A dryer checks its own output by leading a little of the dry air past a dew point sensor, away from the hot valves. Design the chamber that holds this sensor.

- Datum: the point where the inlet's level axis meets the sensor's upright axis.
- Sensor: screwed in from above with a G1/2 thread 10 mm long. Its stem is 12 mm across and reaches 50 mm below its seat. The air must sweep the tip.
- Inlet: a G1/4 tube fitting on one side, thread 8 mm long.
- Outlet: a G1/4 throttle underneath, set to 2 l/min.
- Support: an upright bracket, its face 20 mm beside the sensor's axis and square to the inlet's side. It has two M6 threads, 17.5 mm to either side of the sensor's axis and 22 mm below the datum.
- Dew point to be measured: −40 °C or lower, so no room air or moisture may get in.
- Quantity: 25 a year.

At −40 °C dew point, moisture from the walls would falsify the reading, so the chamber is solid metal with no joints but its three threads. Aluminium drills easily and needs no paint inside. For 25 a year, a length sawn from 40 × 50 mm flat bar, milled at both ends and drilled in a jig is enough. The milling is needed because G threads are parallel and do not seal by themselves: the sensor and the throttle seal on the faces round their ports, which must be smooth and square to the threads. A sawn face could let room air in.

The main bore is 19 mm, the core size for the G1/2 thread, so one drill makes both chamber and thread core. It leaves 3.5 mm round the 12 mm stem.

The block is 80 mm tall, with its top 30 mm above the inlet. The sensor's tip is then 20 mm below the inlet, and the outlet leaves from the bottom. Air has to pass the tip on its way. The bore is 56 mm deep, 6 mm more than the stem.

All threads are 12 mm deep, longer than the fittings' own. Two 6.6 mm holes for the bracket's screws pass beside the chamber, with 4.7 mm of metal between.

The model, in OpenSCAD:

```openscad
// Sample cell.

$fn = 96;
eps = 0.01;

CELL_W = 50;
CELL_T = 40;
CELL_ENDS = [-50, 30];
CELL_BORE = 19;
CELL_DEPTH = 56;
CELL_THREAD = 12;
CELL_SCREWS = [for (s = [1, -1]) [s * 17.5, -22]];
G14 = 13.16;
G12 = 20.96;
G14_CORE = 11.8;
DRILL_POINT = 118;
CLEAR_6 = 6.6;  // clearance hole for M6

bottom = CELL_ENDS[0];
top = CELL_ENDS[1];

function drill_point(d) = d / 2 / tan(DRILL_POINT / 2);

module bore(d, z0, z1, points = [[0, 0]]) {
    for (p = points)
        translate([p[0], p[1], z0])
            cylinder(d = d, h = z1 - z0);
}

// Blind hole from z1 down to z0, with the drill's point below z0
module drilled(d, z0, z1) {
    rotate_extrude()
        polygon([[0, z0 - drill_point(d)], [d / 2, z0], [d / 2, z1], [0, z1]]);
}

// G1/4 port, open towards +z at z = 0
module port(depth) {
    bore(G14_CORE, -depth, eps);
    bore(G14, -CELL_THREAD, eps);
}

difference() {
    translate([-CELL_T / 2, -CELL_W / 2, bottom])
        cube([CELL_T, CELL_W, top - bottom]);

    drilled(CELL_BORE, top - CELL_DEPTH, top + eps);
    bore(G12, top - CELL_THREAD, top + eps);  // G1/2 port

    // G1/4 ports
    translate([0, 0, bottom])
        rotate([180, 0, 0])
            port(-bottom);
    translate([0, -CELL_W / 2, 0])
        rotate([90, 0, 0])
            port(CELL_W / 2);

    rotate([90, 0, 90])
        bore(CLEAR_6, -CELL_T, CELL_T, CELL_SCREWS);
}
```
